A spray machine rolls by hand along two steel channels, and I need its wheel. All distances are from the trolley's side skirt, outward.

A fixed 12 mm axle carries a 6201 bearing (12 × 32 × 10 mm) between 16 and 26 mm. Just outward of the bearing sits a retaining ring 17 mm across, and the axle ends at 30 mm. The axle's centre is 29 mm above the channel's floor. The channel's flanges start at 8 mm and its web is at 33 mm, with a 5 mm radius in the inside corner. The upper flange is 60 mm above the floor.

In the worst shove one wheel carries 1,500 N. It moves a few times a day, among overspray and thinner. Each machine has four, so 600 a year.

The axle height fixes a 58 mm diameter, which leaves 2 mm under the upper flange. I turn the wheel from C45, since a plastic tread would flatten where the machine stands between moves. The tread is 15 mm wide. At 1,500 N the line contact reaches 0.418 × √(1,500 × 210,000 / (29 × 15)) = 356 N/mm², which a mild steel channel bears.

The wheel spans 11 to 31 mm from the skirt and so keeps 2 mm to the web. A 4 mm bevel on its outer edge keeps it off the channel's corner radius in normal running.

The bearing presses into a 32 mm seat from the inner side, against a shoulder at 26 mm. The shoulder's 27 mm bore touches only the outer ring and leaves room for the retaining ring and axle end. Tread and seat are cut in one chucking, so the wheel runs true.

CAD program (CadQuery, mm):

```python
"""Track wheel."""

import cadquery as cq

PRESS = 0.01
TRACK_W = 634
CHANNEL_T = 5
BOX_W = 558
WHEEL_D = 58
WHEEL_W = 20
WHEEL_PLAY = 2
B6201 = (12, 32, 10, 18.4)
AXLE_COLLAR = 16
WHEEL_OUT = (TRACK_W - BOX_W) / 2 - CHANNEL_T - WHEEL_PLAY


def turned(points):
    """Half the section of a round piece, from diameters and heights."""
    return cq.Workplane("XZ").polyline([(d / 2, z) for d, z in points]).close()


z0, z1, seat, floor = WHEEL_OUT - WHEEL_W, WHEEL_OUT, B6201[1] - 2 * PRESS, AXLE_COLLAR + B6201[2]

result = turned([
    (seat + 2, z0),
    (WHEEL_D - 2, z0),
    (WHEEL_D, z0 + 1),
    (WHEEL_D, z1 - 4),
    (WHEEL_D - 8, z1),
    (27, z1),
    (27, floor),
    (seat, floor),
    (seat, z0 + 1),
]).revolve(360, (0, 0, 0), (0, 1, 0))
```
